We need a part to fill the 5 mm gap between two frame plates of a small quadcopter, under its video unit. Without it, the unit's screws would pull the plates together.

Datum is the craft's middle, x toward the tail, y sideways.
- Four M2 screws pass through at x 44.25 and 69.75, y ±12.75.
- Both plates have an air vent from x 48 to 66, up to 9 mm either side of centre. Keep it open.
- Both plates end at x 77 or beyond and are 32 mm wide at their waist, x 49 to 66. Beside it, at x 38 to 46 and 70.5 to 76, they are 38.6 mm wide.
- The two rear arms lie in the same gap, ending at x 35.5. For repair each slides out at 51° to the x axis, its rear corner starting from (35.5, ±13).

The video unit weighs 16 g and sees 9 g, so 1.4 N; the screws' clamping is the larger load. It lives outdoors and takes knocks. 3,000 a year.

The part is loaded in compression round four screws and little else, so I make it a 5 mm high ring in TPU, which survives knocks. At 3,000 a year it is injection moulded, with 1° of draft on the inner and outer walls.

The ring runs from x 38 to 77 and follows the plates' waist. Its opening is 18 mm wide at the ends and 26 mm in the middle, so it clears the vent everywhere. That leaves walls about 3 mm thick at the waist and ends, and more material round the screws. The holes are 2.4 mm, loose on M2, because the plates locate the screws.

The front corners are cut from (38, 15) to (41.5, 19.3). An arm sliding out passes them by 0.7 mm; a square corner would stand about 2 mm in its way.

The part in CadQuery (millimetres):

```python
"""Rear spacer. Fills the gap between bottom and middle plate under the video unit."""

import math
import cadquery as cq

ARM_T = 5
M2_CLEAR = 2.2
DRAFT = 1
QUARTERS = [(-1, -1), (1, -1), (1, 1), (-1, 1)]  # front left, rear left, rear right, front right
VIDEO_PITCH = 25.5
VIDEO_X = 57


def four(x, y, about=0):
    return [(about + i * x, j * y) for i, j in QUARTERS]


def whole(half):
    """An outline from its right half."""
    return [*((x, -y) for x, y in half), *reversed(half)]


VIDEO_HOLES = four(VIDEO_PITCH / 2, VIDEO_PITCH / 2, VIDEO_X)
REAR_BAY = [(38, 19.3), (46, 19.3), (49, 16), (66, 16), (70.5, 19.3), (76, 19.3), (77, 15)]
SPACER_OUTLINE = whole([(38, 15), (41.5, 19.3), *REAR_BAY[1:]])  # its front corners let the rear arms slide out

# The window widens upwards and keeps its sharp corners
window = (
    cq.Workplane("XY")
    .polyline(whole([(41, 9), (47.5, 9), (50.5, 13), (63.5, 13), (66.5, 9), (74, 9)]))
    .close()
    .val()
)
window_top = window.offset2D(ARM_T * math.tan(math.radians(DRAFT)), "intersection")[0]
opening = cq.Solid.makeLoft([window, window_top.translate(cq.Vector(0, 0, ARM_T))])

spacer = (
    cq.Workplane("XY")
    .polyline(SPACER_OUTLINE)
    .close()
    .extrude(ARM_T, taper=DRAFT)
    .cut(cq.Workplane(obj=opening))
    .pushPoints(VIDEO_HOLES)
    .circle((M2_CLEAR + 0.2) / 2)
    .cutThruAll()
)

result = spacer
```
